A work table stands on two trestles, each with one upright. Please design the upright.

Measured from the floor: it stands on a steel foot tube whose top is at 34 mm. That tube is 60 mm wide and runs front to back. The upright carries a steel plate, 160 mm along the table by 96 mm front to back, whose underside is at 711 mm. A stretcher tube, 40 mm wide and 60 mm high, meets its inner face at mid-depth, centred at 560 mm, and ties the two trestles together.

With 40 kg of goods on a front corner of the top, one upright carries about 700 N and 180 N m of front-to-back bending. The stretcher handles bending along the table. Dry indoor use. Build quantity: 100 a year.

All its neighbours are steel, so a length of S235 tube, sawn square and welded in, is the cheapest upright. It is powder coated black.

Its length is the gap it fills: 711 − 34 = 677 mm.

The bending runs front to back, so the deeper side goes that way: 80 mm deep, 50 mm wide, 2 mm wall. The section modulus is about 11,000 mm³, which gives 180,000 / 11,000 = 16 MPa. The 700 N adds less than 2 MPa. Strength would allow less, but the depth keeps the table from nodding when someone leans on its edge.

The 50 mm width leaves 5 mm on each side of the 60 mm foot tube for the weld. The 80 mm face likewise leaves 20 mm on each side of the stretcher. The tube has no holes for fastening: plate, foot and stretcher are all welded to its plain ends and face. Its one hole is a vent: with both ends welded shut and no hole, air heated by the last weld and by the coating oven would blow through the seam or blister the powder. The vent is 5 mm wide, in the middle of the inner face, 15 mm above the lower end, where front-to-back bending hardly stresses it. Both uprights are alike; one is turned half round, so that each vent faces the other trestle.

The part in build123d (millimetres):

```python
"""Table post. Its lower end is at z = 0, 34 mm above the floor; x runs along the table."""

from build123d import *

TABLE = (1550, 760, 40)
TABLE_TOP = 756
TRESTLE_FOOT = (60, 30, 640)
TRESTLE_POST = (50, 80)
TRESTLE_PLATE = (160, 96, 5)
FOOT_CAP_WALL = 4
TRESTLE_WALL = 2
VENT_D, VENT_Z = 5, 15  # lets out air heated by the last weld and the coating oven


def box_tube(wide, high, wall, length):
    with BuildPart() as tube:
        with BuildSketch():
            RectangleRounded(wide, high, 2 * wall)
            RectangleRounded(wide - 2 * wall, high - 2 * wall, wall, mode=Mode.SUBTRACT)
        extrude(amount=length)
    return tube.part


TRESTLE_TOP = TABLE_TOP - TABLE[2]
TRESTLE_POST_L = TRESTLE_TOP - TRESTLE_PLATE[2] - TRESTLE_FOOT[1] - FOOT_CAP_WALL

vent = Pos(TRESTLE_POST[0] / 2, 0, VENT_Z) * Rot(0, 90, 0) * Cylinder(VENT_D / 2, 4 * TRESTLE_WALL)  # through the inner face only

result = box_tube(*TRESTLE_POST, TRESTLE_WALL, TRESTLE_POST_L) - vent
```
